Air and steam that gather in a diesel engine's cylinder heads return to the radiator's top tank through a rubber hose of 8 bore, and this part is the hose's connection at the tank. It stands square on the tank's rear wall, of 3 mm steel, centred on a 5 mm hole 15 below the tank's top; the hose takes up 22 of straight length under a spring clip 12 wide, and must stay clear of the joint at the wall. Hot coolant reaches it at up to 1.5 bar, the engine shakes it, and 200 are needed a year.

This is a short spout that must seal to a steel wall at one end and to a hose at the other. A piece of S235 tube, sawn square and with a bead at its free end, does both: it welds to the tank without a fitting or thread, and is painted with it.

The outside is 8, to suit the hose's bore. A wall of 1.5 leaves a bore of 5, the same as the tank's hole, so there is no step in the way of the air, and there is enough metal for a weld all round.

The length is 30: 22 for the hose and 8 for the weld and a gap, so that the hose does not ride up on the bead of weld.

A plain end is not enough. At 1.5 bar the pressure pushes the hose off with only 0.15 x π x 8² / 4 = 7.5 N, but the engine also shakes and tugs the hose, and on a smooth, wet tube only the clip's friction keeps it from creeping off and letting out hot coolant. So the free end has a rounded bead 9.5 across, upset within the last 4 of the 30 over a pin that keeps the bore at 5. That leaves 18 of the hose's 22 behind the bead, where the clip of 12 sits.

The part in CadQuery (millimetres):

```python
"""Vent stub."""

import cadquery as cq

VENT_D = 8
VENT_STUB_L = 30
BEAD_D, BEAD_L = 9.5, 4  # keeps the hose on; the clip sits behind it

d = VENT_D
bore = VENT_D - 3
length = VENT_STUB_L

# Half of the section, from the wall up to the beaded end, turned about the tube's axis
result = (
    cq.Workplane("XZ")
    .moveTo(bore / 2, 0)
    .lineTo(d / 2, 0)
    .lineTo(d / 2, length - BEAD_L)
    .threePointArc((BEAD_D / 2, length - BEAD_L / 2), (d / 2, length))
    .lineTo(bore / 2, length)
    .close()
    .revolve(360, (0, 0, 0), (0, 1, 0))
)
```
